Depths run inward from the unit's front face, positions from its centre.
- Job: sits in a cabinet wall from outside; holds grille, filter mat and fan carrier.
- Wall: cut-out 116 mm square, sheet 1.5, 2, 2.5 or 3 mm, outer face at depth 5; no other holes.
- Foam seal: 125.5 mm square, 117 inside, 3 mm thick, pressed to 2; pushes back 41 N.
- Grille: plate back at 1.5, rim 127 inside; skirt 112.3 square, with 6 mm windows at ±46 up both sides, ending at depth 13. The skirt is open 100 wide below, and cut away 15.6 wide at ±19.5 on top, from 49.7 out, and 9.5 wide at ±36 up both sides, from depth 8.15.
- Mat: 112 square, back at 25; notches 14.5 wide at ±19.5, top and bottom, from 50.5 out.
- Carrier: bore 116.1, deck at 26.5, port 107.8 × 99.8. Side barbs 6 wide at ±36, 1.15 high, tips at depth 13. Top and bottom at ±19.5: 12 mm slots, and pockets 24 wide, 55 to 58.5 out, to depth 34.7.
- Carrier pulls 64 N in shocks.
- Splashes drain outward; no 12 mm finger passes.
- V-0; 40,000 a year.

One moulding in ABS V0 can hold the wall, the grille and the carrier without a screw, and 40,000 a year pays for the slides.

The tray is 115.6 mm square with 1.4 mm walls. Four hollow wedges grip the wall. Their steps at depths 6.5, 7.15, 7.8 and 8.45 mm serve the four sheets, because a clip that leans in on thick sheet brings its step forward. Each bends 4.4 mm into a closed trough, so the tray still holds water. The necks spring from lugs behind the floor, which gives them length.

The seal's 41 N puts about 10 N on each wedge. Blind sockets 0.9 mm deep take the carrier's barbs, and ramped catches take the grille's windows.

The lower wall slopes outward to three drains cut in the flange. A grid at 9.6 mm pitch with 1.4 mm ribs carries the mat and keeps openings under 9 mm.

The model, in CadQuery:

```python
"""Housing."""

import math
import cadquery as cq

DRAFT, RIB_DRAFT, SHUT_OFF = 0.5, 1, 3  # walls that nest; ribs and rims; steel on steel
PLAY = 0.25  # a side between mouldings, and round the fan
OUTER_R, INNER_R, ROOT_R = 2, 1, 0.5
SLIT = 1
FRONT = 130
FRONT_R = 3
PLATE = 1.5
RIM = 1.5
FIELD = 109.5
DRAINS, DRAIN_PITCH, DRAIN_W, DRAIN_DEPTH = 3, 40, 18, 0.6  # sunk so deep in both the plate and the flange
ARM_AT = 46
EYELET_Z = 13
CUT_OUT = 116
TRAY, TRAY_WALL, FLOOR_Z, DECK_Z, MOUTH_LEAD = CUT_OUT - 0.4, 1.4, 25, 26.5, 0.8  # inside the carrier
OUTLET, OUTLET_R, GRID_Z = (104, 96), 26, 31
GRID_RIBS, GRID_PITCH, GRID_RIB = (10, 9), 9.6, 1.4  # openings of 8.2 keep fingers from the blades while the mat is out
CATCH, CATCH_W, CATCH_L = 0.9, 5, 3  # holds the grille
KEY_AT, KEY_Z = 6.5, 4  # a rib in the gutter bars a grille that is upside down
FLANGE = 125.5  # clears the grille's rim, gate scar and all
SCALLOP_W, SCALLOP_DEPTH = 15, 1.2  # in the flange's top edge, for a blade under the grille
CLIP_AT, CLIP_W, CLIP_CREST, CLIP_CREST_Z, CLIP_KNEE_Z = 19.5, 11, 62.4, 9.3, 22.5
CLIP_T, CLIP_ROOT_Z, LUG_W, LUG_Z, RELIEF_D = 1.3, 31.5, 23, 34.4, 1.5  # each clip's neck springs from a lug behind the floor
STEPS, STEP_Z, STEP_RUN, STEP_RISE = 4, 6.5, 0.65, 1  # for walls of 1.5, 2, 2.5 and 3; a clip leans in on the thicker ones
TOE = 0.5  # lies inside the cut-out and keeps the clip from splaying
CORE_Z, CORE_H, CORE_L = 9, 2, 7  # a hole across each wedge keeps its walls even
TROUGH_FLOOR, TROUGH_CHAMFER, TROUGH_WALL = 51, 1.8, 1  # the clips give way into closed troughs, so the tray holds water
SOCKET_Z, SOCKET_DEPTH, PAD = 9.4, 1, 0.7  # blind sockets for the carrier's barbs, with pads behind them
GASKET_Z = 3
BARB_AT = 36
BARB_W = 6
BARB_Z = 13.6
MOUTH = TRAY - 2 * TRAY_WALL
NECK_TOP, TROUGH_Z, TROUGH_W = TRAY / 2, STEP_Z - TOE - SLIT, CLIP_W + 2.5 * SLIT
SOCKET_W, PAD_Z = BARB_W + SLIT, SOCKET_Z - TROUGH_WALL


def lean(depth, angle=DRAFT):
    return depth * math.tan(math.radians(angle))


def span(x0, x1, z0, z1):
    return [(x0, z0), (x1, z0), (x1, z1), (x0, z1)]


def all_four(body):
    """The body in one quarter of the housing, and its mirror images in the others."""
    return body.mirror("YZ", union=True).mirror("XZ", union=True)


def block(width, height, radius, z0, z1, draft=DRAFT, edge=0):
    """A block with round corners, of this size at z0, that narrows toward z1 and may be rounded off there."""
    outline = cq.Sketch().rect(width, height).vertices().fillet(radius)
    body = (
        cq.Workplane(cq.Plane((0, 0, z0), (1, 0, 0), (0, 0, z1 - z0)))
        .placeSketch(outline)
        .extrude(abs(z1 - z0), taper=draft)
    )
    if edge:
        body = body.faces(">Z" if z1 > z0 else "<Z").edges().fillet(edge)
    return body


def square(size, *words, **named):
    return block(size, size, *words, **named)


def at_clips(width, y0, y1, radius, z0, z1):
    """Four such blocks, one at each wall clip, from y0 to y1 off the axis."""
    return all_four(block(width, y1 - y0, radius, z0, z1).translate((CLIP_AT, (y0 + y1) / 2, 0)))


def on_sides(profile, at, width, turn=0):
    """Four prisms of an (x, z) profile, `at` above and below the middle of both side walls; turned by 90, on top and bottom."""
    prism = cq.Workplane("XZ", origin=(0, at, 0)).polyline(profile).close().extrude(width / 2, both=True)
    return all_four(prism).rotate((0, 0, 0), (0, 0, 1), turn)


def through_cores(wall, at, width, z0, z1):
    """The room of four tapered cores that reach from z1 along the side walls to the backs of barbs at z0."""
    grow, groove = lean(z1 - z0, SHUT_OFF), lean(z1 - z0)
    core = (
        cq.Workplane("XY", origin=(wall - 1, at, z0))
        .rect(2, width)
        .workplane(offset=z1 - z0)
        .center((groove - grow) / 2, 0)
        .rect(2 + grow + groove, width + 2 * grow)
        .loft(ruled=True)
    )
    return all_four(core)


def troughs(grow, top):
    """The room into which the wall clips give way, grown by a wall; its nose is bevelled to pass under the grille's lowest slat."""
    front, floor, bevel = TROUGH_Z - grow, TROUGH_FLOOR - grow, TROUGH_CHAMFER + grow * (2 - math.sqrt(2))
    outline = [(top, front), (floor + bevel, front), (floor - SLIT, front + bevel + SLIT), (floor - SLIT, CLIP_ROOT_Z), (top, CLIP_ROOT_Z)]
    room = at_clips(TROUGH_W + 2 * grow, floor - lean(CLIP_ROOT_Z - TROUGH_Z), FRONT / 2, INNER_R + grow, CLIP_ROOT_Z, PLATE)
    return room.intersect(on_sides(outline, CLIP_AT, LUG_W, 90))


def tray_side(z):
    return TRAY / 2 - lean(z - GASKET_Z)


def under_clip(z):
    return NECK_TOP - CLIP_T + lean(z - FLOOR_Z)


def clip_cores(width):
    """Holes across the wedges, `width` long; they lie on the tray's wall."""
    start, end = tray_side(CORE_Z), tray_side(CORE_Z + CORE_L)
    profile = [(start, CORE_Z), (start + CORE_H, CORE_Z), (start + CORE_H, CORE_Z + CORE_L / 2), (end + CORE_H / 2, CORE_Z + CORE_L), (end, CORE_Z + CORE_L)]
    return on_sides(profile, CLIP_AT + (width - CLIP_W) / 2, width, 90)


def wall_clips():
    """Four hollow wedges on springy necks; one of their steps catches behind the cabinet wall, and the one before it rests in the cut-out."""
    toe, tops = STEP_Z - TOE, [NECK_TOP, *(CLIP_CREST - k * STEP_RISE for k in reversed(range(STEPS)))]
    stairs = [(y, STEP_Z + k * STEP_RUN) for k in range(STEPS) for y in tops[k:k + 2]]
    profile = [(under_clip(toe), toe), (NECK_TOP, toe), *stairs, (CLIP_CREST, CLIP_CREST_Z),
               (NECK_TOP, CLIP_KNEE_Z), (NECK_TOP, CLIP_ROOT_Z), (under_clip(CLIP_ROOT_Z), CLIP_ROOT_Z)]
    y0, y1 = under_clip(0), FRONT / 2
    root, crest = CLIP_W / 2, CLIP_W / 2 - lean(y1 - y0, RIB_DRAFT)
    clip = (
        cq.Workplane("XY", origin=(CLIP_AT, 0, 0))
        .polyline([(-root, y0), (root, y0), (crest, y1), (-crest, y1)])
        .close()
        .extrude(CLIP_ROOT_Z)
    )
    return all_four(clip).intersect(on_sides(profile, CLIP_AT, CLIP_W, 90)).cut(clip_cores(CLIP_W))


def barb_sockets(reach):
    return on_sides(span(TRAY / 2 - SOCKET_DEPTH, reach, SOCKET_Z, BARB_Z), BARB_AT, SOCKET_W)


def catch_cores():
    return through_cores(MOUTH / 2 - lean(EYELET_Z - PLATE), ARM_AT, CATCH_W, EYELET_Z - CATCH, DECK_Z)


def outlet(grow, z0, z1):
    return block(*(size + 2 * grow for size in OUTLET), OUTLET_R + grow, z0, z1, RIB_DRAFT)


def mat_pocket():
    """The tray's inside: closed all round but for the outlet."""
    pad = block(2 * (PAD + lean(FLOOR_Z)), SOCKET_W + 2 * TROUGH_WALL, ROOT_R, FLOOR_Z, PAD_Z)
    key = block(TRAY_WALL, 2 * TRAY_WALL, ROOT_R, FLOOR_Z, KEY_Z)
    return (
        square(MOUTH, INNER_R, PLATE, FLOOR_Z, edge=ROOT_R)
        .union(square(MOUTH + 2 * MOUTH_LEAD, INNER_R + MOUTH_LEAD, PLATE, PLATE + 1.2 * MOUTH_LEAD, 45))
        .cut(troughs(TROUGH_WALL, TRAY / 2))
        .cut(all_four(pad.translate((MOUTH / 2, BARB_AT, 0))))  # pads
        .cut(key.translate((KEY_AT, -MOUTH / 2, 0)))
        .union(outlet(0, FLOOR_Z, GRID_Z))
    )


tip, ramp_z = MOUTH / 2 - CATCH, EYELET_Z + PLAY + lean(EYELET_Z - PLATE)  # the catch's ramp just touches the seated grille

# carries the mat
grid_plane = cq.Plane((0, 0, GRID_Z), (1, 0, 0), (0, 0, -1))
grid = (
    cq.Workplane(grid_plane)
    .rarray(GRID_PITCH, 1, GRID_RIBS[0], 1)
    .rect(GRID_RIB, MOUTH)
    .extrude(GRID_Z - FLOOR_Z, taper=RIB_DRAFT)
    .union(
        cq.Workplane(grid_plane)
        .rarray(1, GRID_PITCH, 1, GRID_RIBS[1])
        .rect(MOUTH, GRID_RIB)
        .extrude(GRID_Z - FLOOR_Z, taper=RIB_DRAFT)
    )
    .intersect(outlet(TRAY_WALL / 2, FLOOR_Z, GRID_Z))
)

lugs = on_sides([(under_clip(FLOOR_Z), FLOOR_Z), (NECK_TOP, FLOOR_Z), (NECK_TOP, LUG_Z), (under_clip(LUG_Z), LUG_Z)], CLIP_AT, LUG_W, 90)
reliefs = all_four(
    cq.Workplane("XZ", origin=(CLIP_AT, (TRAY - CLIP_T) / 2, CLIP_ROOT_Z))
    .rarray((CLIP_W + TROUGH_W) / 2, 1, 2, 1)
    .circle(RELIEF_D / 2)
    .extrude(CLIP_T, both=True)
)
catches = on_sides([(MOUTH / 2, ramp_z - CATCH_L), (MOUTH / 2, ramp_z), (tip, ramp_z - CATCH), (tip, ramp_z - CATCH - ROOT_R)], ARM_AT, CATCH_W)
drains = (
    cq.Workplane("XY", origin=(0, -(FRONT + FIELD) / 4, PLATE))
    .rarray(DRAIN_PITCH, 1, DRAINS, 1)
    .rect(DRAIN_W, (FRONT - FIELD) / 2)
    .extrude(DRAIN_DEPTH)
)
scallop = cq.Workplane("XY", origin=(CLIP_AT, FLANGE / 2, 0)).ellipse(SCALLOP_W / 2, SCALLOP_DEPTH).extrude(GASKET_Z)

housing = (
    square(FLANGE, FRONT_R - RIM, GASKET_Z, PLATE, RIB_DRAFT, ROOT_R)
    .union(square(TRAY, OUTER_R, GASKET_Z, DECK_Z, edge=INNER_R))
    .union(outlet(TRAY_WALL, FLOOR_Z, GRID_Z))
    .union(lugs)
    .cut(mat_pocket())
    .cut(troughs(0, FRONT / 2))
    .cut(barb_sockets(TRAY / 2))
    .cut(catch_cores())
    .union(wall_clips())
    .union(grid)
    .cut(reliefs)  # the slits end round
    .union(catches)
    .cut(drains)
    .cut(scallop)
)

result = housing
```
